Design the rod that holds a spray nozzle under a drone's arm. Heights are below the arm's axis.

The rod's top edge is at 46, in a rubber hanger that grips it down to 76. The nozzle body slips over the lower end, with a toothed ring for 16 mm tube, and its outlet lies 56 below the rod's end. We want that outlet between 250 and 290. A bought saddle clamp for 16 mm tube, 12 long, feeds the liquid in from the side through a 4 mm way; keep it at least 5 clear of the hanger. Inside, a bonded plug and a 6 mm liner will be made to suit your bore, and they keep the liquid off the rod's wall, except at the way's edge and in a 5 mm wide ring of the bore behind it.

A knock of 20 N at the outlet is the worst load. Outside, the rod is wetted by pesticide. Four per aircraft, so 800 a year.

Both bought fittings want 16 mm tube, which leaves length, wall and material to settle. Aluminium 6061-T6 with a 1 mm wall is light and can be sawn from stock; anodising protects it from the spray. It is anodised after sawing and drilling, so that the way's edge and the wetted ring of the bore are covered too.

A length of 168 mm puts the outlet at 46 + 168 + 56 = 270, in the middle of the range. The 14 mm bore has ample room for the plug and the 6 mm liner.

The only machining is a 4 mm hole through one wall, 44 mm below the top edge. With the saddle clamp centred there, 8 mm remain between clamp and hanger.

That hole is the weak section. A 20 N knock at the outlet acts 180 mm below it: 3.6 N m. With the hole on the stressed side about 129 mm³ of section modulus remain, so the stress is 28 MPa, a tenth of the alloy's yield.

The part in build123d (millimetres):

```python
"""Nozzle rod. It hangs from z = 0, its top edge; ROD_TOP, ROD_END and INLET_Z are heights from the arm's axis, negative downward."""

from build123d import *

ROD_D, ROD_WALL, ROD_TOP, ROD_END = 16, 1, -46, -214
ROD_WAY = 4
INLET_Z = -90
CUT = Mode.SUBTRACT
UP = (Align.CENTER, Align.CENTER, Align.MIN)


def rod(d, start, end, mode=Mode.ADD, end_d=None):
    """A round bar, cone or hole from one point to another."""
    way = Vector(end) - Vector(start)
    with Locations(Plane(start, z_dir=way).location):
        if end_d is None:
            Cylinder(d / 2, way.length, align=UP, mode=mode)
        else:
            Cone(d / 2, end_d / 2, way.length, align=UP, mode=mode)


with BuildPart() as tube:
    rod(ROD_D, (0, 0, 0), (0, 0, ROD_END - ROD_TOP))
    rod(ROD_D - 2 * ROD_WALL, (0, 0, 0), (0, 0, ROD_END - ROD_TOP), CUT)
    rod(ROD_WAY, (0, 0, INLET_Z - ROD_TOP), (-ROD_D, 0, INLET_Z - ROD_TOP), CUT)

result = tube.part
```
